Liquid has to get from an anti-drip valve to the spray head below it on a crop-spraying drone. Valve and head each end in a barb 8.3 mm across and 13 mm long. The barbs face each other in line, with 70 mm between their shoulders. Flow is up to 2 litres a minute at about 1 bar.

The spray head is a wear part. A dealer must be able to pull the connection off by hand and push it on again, and it should take up small errors in line. It hangs in the open, in sun and spray chemicals. We use 8,000 a year, so keep it cheap.

A straight, soft tube does everything asked here, with no tool to pay for. I cut it 70 mm long from stock silicone tube, so it reaches both shoulders and leaves 44 mm free between the barbs to take up misalignment.

The bore is 7 mm, which stretches by 1.3 mm over each barb. A 2 mm wall makes the outside 11 mm. At 1 bar the wall sees about 0.1 × 3.5 / 2 = 0.18 MPa, far below what silicone tears at. But silicone's modulus is only about 3 MPa, so this widens the bore by 0.18 / 3 = 6%, or about 0.4 mm. That leaves about 0.9 mm of stretch, so the tube grips without a clip. An 8 mm bore with the same wall would stretch by only 0.3 mm over each barb, and 1 bar would widen it by about 0.5 mm: it would lift off the barbs and leak spray.

Silicone stays soft in sun and cold, so the joint can still be pulled apart by hand. Its life with each spray chemical remains to be tested, but a worn piece is quickly replaced.

The model, in build123d:

```python
"""Feed hose."""

import math
from build123d import *

def cos(degrees):
    return math.cos(math.radians(degrees))


def tan(degrees):
    return math.tan(math.radians(degrees))


Z = Vector(0, 0, 1)
FEED_HOSE = (11, 7, 70)  # outside, bore, length


def rect(x0, x1, y0, y1):
    return [(x0, y0), (x1, y0), (x1, y1), (x0, y1)]


def outline(corners, radius=0, inset=0, plane=Plane.XY):
    """A sketch through corners (x, y) or (x, y, radius), rounded, with each side moved inward by inset."""
    points = [Vector(p[0], p[1]) for p in corners]
    hand = math.copysign(1, sum(a.cross(b).Z for a, b in zip(points, points[1:] + points[:1])))
    turns = []
    for k, (corner, point) in enumerate(zip(corners, points)):
        before, after = (point - points[k - 1]).normalized(), (points[(k + 1) % len(points)] - point).normalized()
        point += Z.cross(before + after) * (hand * inset / (1 + before.dot(after)))
        r = corner[2] if len(corner) > 2 else radius
        if r:
            r = max(r - inset * hand * math.copysign(1, before.cross(after).Z), 0.3)
            half = before.get_angle(after) / 2
            turns.append((point - before * r * tan(half), point + (after - before).normalized() * (r / cos(half) - r), point + after * r * tan(half)))
        else:
            turns.append((point,))
    edges = []
    for last, turn in zip(turns[-1:] + turns, turns):
        edges.append(Edge.make_line(last[-1], turn[0]))
        if len(turn) == 3:
            edges.append(Edge.make_three_point_arc(*turn))
    return plane * Face(Wire(edges))


def turned(profile, mode=Mode.ADD):
    """Revolves corners (radius, z) about z."""
    revolve(outline(profile, plane=Plane.XZ), Axis.Z, mode=mode)


with BuildPart() as hose:
    turned(rect(FEED_HOSE[1] / 2, FEED_HOSE[0] / 2, 0, FEED_HOSE[2]))

result = hose.part
```
